The drone stands on two of these, one each side, running fore and aft. Measure from the skid's middle.

Each leg ends in a tee that slides over the skid: bore 18.1 mm, 24 mm outside, centred at ±118.6 mm. An M4 screw in each tee crosses the bore from below on its centre line. Rubber feet with a 17.2 mm bore are pushed on the ends and cover the last 33 mm; their ground contact stops 3 mm short of the skid's end.

The full craft weighs 25 kg. It must not tip when somebody presses with 90 N on a front motor, 606 mm ahead of the middle. In a hard landing one foot may take 380 N, about 18 mm in from the end. Mud, fertiliser and rinse water are normal. Weight counts. 400 a year.

Tipping sets the length. With 350 mm the ground contact ends 172 mm from the middle. There 245 N x 172 mm = 42 N m holds the craft down, against 90 N x 434 mm = 39 N m from the hand.

The tees and feet call for an 18 mm tube. I take 6061-T6 with a 1 mm wall, sawn and drilled, since a straight tube needs nothing more.

The worst place is at the tees' screws, whose holes lie at the top and bottom of the tube. There 380 N x 38 mm makes 14.6 N m, and the drilled section has a modulus of about 146 mm³, so 100 MPa. That is under half the yield, and a thicker wall would only add weight.

The two holes are 4.3 mm, drilled right through, 237.3 mm apart and equally far from the ends, so the skid fits either side and either way round.

CAD program (build123d, mm):

```python
"""Skid."""

import math
from build123d import *

CUT = Mode.SUBTRACT
CLEAR = {3: 3.2, 4: 4.3, 5: 5.3}  # ISO 273 fine clearance holes
PLATE_R = 189
BLOCK_CLAMP_X = -37
LEG_D = 18
SKID_WALL = 1
CLAMP_SCREW = 13
HOOP_Y = (PLATE_R + BLOCK_CLAMP_X) * math.sin(math.radians(60)) - CLAMP_SCREW
SKID_L = 350


def drilled_tube(d, wall, length, holes=()):
    """A tube along x from 0. Holes go right through: place, diameter, angle from upright."""
    with BuildPart() as tube:
        with BuildSketch(Plane.YZ):
            Circle(d / 2)
            Circle(d / 2 - wall, mode=CUT)
        extrude(amount=length)
        for x, size, angle in holes:
            with Locations(Pos(x, 0, 0) * Rot(angle, 0, 0)):
                Cylinder(size / 2, 2 * d, mode=CUT)
    return tube.part


SKID = (LEG_D, SKID_WALL, SKID_L, [(SKID_L / 2 + y, CLEAR[4], 0) for y in (-HOOP_Y, HOOP_Y)])

result = drilled_tube(*SKID)
```
